- Passes a crank's motion to a fermenter's mixer: 6 mm stroke, up to 20 Hz, 36 N each way.
- Datum: top face of the mixer core at mid-stroke, z up.
- Core: bore 9 mm, 14 deep. An M4 thumb screw with a 120° cone point enters from the side at z −6 and must pull core and rod together by hand, wherever the crank has stopped. The uncoupled core rests at mid-stroke.
- Guides: two bronze bushes, 12 mm bore, at z 11 to 23 and 54 to 66.
- Connecting rod: 5 mm thick, with an end of 7 mm radius, on a 4 m6 pin across the axis at z 84.1.
- Dry, but near wet parts.
- 200 a year.

Everything but the fork is round, so the rod is turned from stainless 303, milled at the top and ground to 11.94 mm where it slides in the bushes.

Below the shoulder an 8.9 mm spigot enters the core. Its 30° ramp matches the screw's cone and narrows to a 3.8 mm neck. As the screw goes in, it pushes down on the ramp until the shoulder seats on the core. The rod may have stopped up to 3 mm above mid-stroke; the ramp is 4.4 mm long, so the point still meets it.

The fork slot is 5.6 mm wide, 0.3 mm more than the connecting rod on each side, and reaches 8 mm below the pin to clear its round end. It stops at z 76, so even at the bottom of the stroke it stays above the upper bush. The 3.98 mm cross hole holds the pin by a press fit.

CAD program (CadQuery, mm):

```python
"""Drive rod."""

from math import radians, sqrt, tan
import cadquery as cq

CORE_Z = 413
CORE_H = 59
SPIGOT_D, SPIGOT_L, SPIGOT_NECK, RAMP_Z, RAMP_ANGLE = 9, 13, 3.8, -5.9, 30
RAMP_END = RAMP_Z - (SPIGOT_D - 0.1 - SPIGOT_NECK) / 2 / tan(radians(RAMP_ANGLE))
DRIVE_Z = 538
THROW = 3
LINK_L = 34
CRANK_Z = 52
WRIST_Z = DRIVE_Z + CRANK_Z - sqrt(LINK_L**2 - THROW**2)
ROD_D, ROD_PIN = 12, WRIST_Z - CORE_Z - CORE_H

r, top, spigot, neck = ROD_D / 2 - 0.03, ROD_PIN + 7, SPIGOT_D / 2 - 0.05, SPIGOT_NECK / 2

plunger = (
    cq.Workplane("XZ")
    .polyline([
        (0, -SPIGOT_L),
        (spigot - 1, -SPIGOT_L),
        (spigot, 1 - SPIGOT_L),
        (spigot, RAMP_END),
        (neck, RAMP_Z),
        (neck, -3.5),
        (spigot, -3.5),
        (spigot, 0),
        (r, 0),
        (r, top),
        (0, top),
    ])
    .close()
    .revolve(360, (0, 0), (0, 1))
)

slot = (
    cq.Workplane("XY", origin=(0, 0, ROD_PIN - 8))
    .rect(ROD_D, 5.6)
    .extrude(top - (ROD_PIN - 8))
)
pin_hole = (
    cq.Workplane("XZ", origin=(0, 0, ROD_PIN))
    .circle(3.98 / 2)
    .extrude(ROD_D, both=True)
)

result = plunger.cut(slot).cut(pin_hole)
```
